- Needed: 400 a year, two for each indoor inspection drone.
- It stands inside a soft bumper ring at the craft's side and passes wall hits to two carbon tubes. It also holds the rotor guards above and below.
- Datum: x = 0 is the inner limit at rotor height, pointing outward; z = 0 is the ring's mid-height; y = 0 is the craft's centre line.
- Tubes: 5 outside, 4 inside, along x at y = ±32, z = 0. They end at x = 3.5.
- Ring: grooves 5.7 wide at y = ±32, reaching out to x = 6.6.
- Guards: at y = ±32, z = ±52, each pushes in a spigot 3.7 × 4.2 and a sprung clip. The clip's barb faces inward, catches 15.1 from the end and must be releasable from inside. The clip reaches 17.6 deep.
- Load: 40 N inward at each tube.

One post on one round tube could turn about it. Joining both posts with a tie stops that, since two parallel tubes fix the frame's angle.

Sintered PA12 suits the closed sockets at the posts' ends, which would need slides in a mould. Each post is 6 mm wide and 6.5 mm deep, a channel with 1 mm walls that opens toward the foam. It closes to a full socket over the last 4 mm, where the guard's spigot enters. Windows in the inner wall catch the clips and let a thin tool push them back.

At mid-height the post is solid. The tube seat is drilled to 5.2 mm and 8.5 mm deep, and ends on a ring-shaped floor 3 mm thick. The 40 N therefore bears on the tube's 7.1 mm² end at 5.7 MPa and does not shear the adhesive. The tie is a 4 × 5 mm channel with 1 mm walls.

The model, in FreeCAD:

```python
"""Side frame. Two posts and the tie between them; on its two tubes it can't turn."""

import math

import FreeCAD as App
import Part
from FreeCAD import Vector

TUBE_GAP = 0.2  # on the diameter of the carbon tubes' seats, which are drilled out after sintering
LEAD_IN = 0.3
ROD_Y = 32
SIDE_X = 134
POST_W, POST_D, POST_H, POST_WALL = 6, 6.5, 52, 1
POST_SOCKET = 4
CLIP_L = 15
CLIP_NOSE = 2.5
SOCKET_W, SOCKET_OUT, SOCKET_IN, SOCKET_TOP, SOCKET_BOTTOM = 8, 5, 4.5, 4.5, -9
TIE_D, TIE_H = 4, 5  # the tie between two side posts
TUBE_D = 5
TUBE_BORE = 4
TUBE_END = 137.5
SOCKET_SEAT = TUBE_END - SIDE_X + SOCKET_OUT
SIDES = (1, -1)


def block(x, y, z):
    """A box between the limits x, y and z."""
    size = [abs(v[1] - v[0]) for v in (x, y, z)]
    return Part.makeBox(*size, Vector(min(x), min(y), min(z)))


def bore(mouth, d, depth, lead=LEAD_IN):
    """A flat-bottomed hole with a lead-in, as a tool body that enters along +x from the point mouth."""
    r = d / 2
    axis = Vector(1, 0, 0)
    cone = Part.makeCone(r + lead, r, lead, mouth, axis)
    return cone.fuse(Part.makeCylinder(r, depth - lead, mouth + axis * lead, axis))


def mouth_outline(inset, z):
    """The post's outline at the height z, moved inward by inset."""
    x0, x1, y = inset, POST_D - inset, POST_W / 2 - inset
    return Part.makePolygon([Vector(x0, -y, z), Vector(x1, -y, z), Vector(x1, y, z), Vector(x0, y, z), Vector(x0, -y, z)])


def post_channel(solid):
    """A channel that is open toward the foam, closed to a socket at each end and left solid between the heights given."""
    wide = POST_W / 2 - POST_WALL
    post = block((0, POST_D), (-POST_W / 2, POST_W / 2), (-POST_H, POST_H))
    for s, stop in zip(SIDES, solid):
        post = post.cut(block((POST_WALL, POST_D - POST_WALL), (-wide, wide), (stop, s * POST_H)))
        post = post.cut(block((POST_WALL, POST_D), (-wide, wide), (stop, s * (POST_H - POST_SOCKET))))
        inset = POST_WALL - LEAD_IN
        depth = 2 * LEAD_IN
        outer = mouth_outline(inset, s * POST_H)
        inner = mouth_outline(inset + depth * math.tan(math.radians(30)), s * (POST_H - depth))
        post = post.cut(Part.makeLoft([outer, inner], True, True))
        # The guard's clip catches in this window, and is pushed back through it
        post = post.cut(block((0, POST_WALL), (-wide, wide), (s * (POST_H - CLIP_L), s * (POST_H - CLIP_L - CLIP_NOSE - 0.3))))
    return post


def frame_mouths():
    return [Vector(-SOCKET_OUT, s * ROD_Y, 0) for s in SIDES]


post = post_channel((SOCKET_TOP, -SOCKET_TOP)).multiFuse([
    block((-SOCKET_OUT, SOCKET_IN), (-SOCKET_W / 2, SOCKET_W / 2), (-SOCKET_TOP, SOCKET_TOP)),
    block((-SOCKET_OUT, POST_WALL), (-SOCKET_W / 2, SOCKET_W / 2), (SOCKET_BOTTOM, -SOCKET_TOP)),
]).removeSplitter()

span = (SOCKET_W / 2 - ROD_Y, ROD_Y - SOCKET_W / 2)
frame = block((0, TIE_D), span, (-TIE_H / 2, TIE_H / 2))
frame = frame.cut(block((POST_WALL, TIE_D), span, (POST_WALL - TIE_H / 2, TIE_H / 2 - POST_WALL)))
frame = frame.multiFuse([post.translated(Vector(0, s * ROD_Y, 0)) for s in SIDES]).removeSplitter()
for mouth in frame_mouths():
    frame = frame.cut(bore(mouth, TUBE_D + TUBE_GAP, SOCKET_SEAT))
    frame = frame.cut(bore(mouth, TUBE_BORE, SOCKET_OUT + POST_D))

result = frame.removeSplitter()
Part.show(result)
```
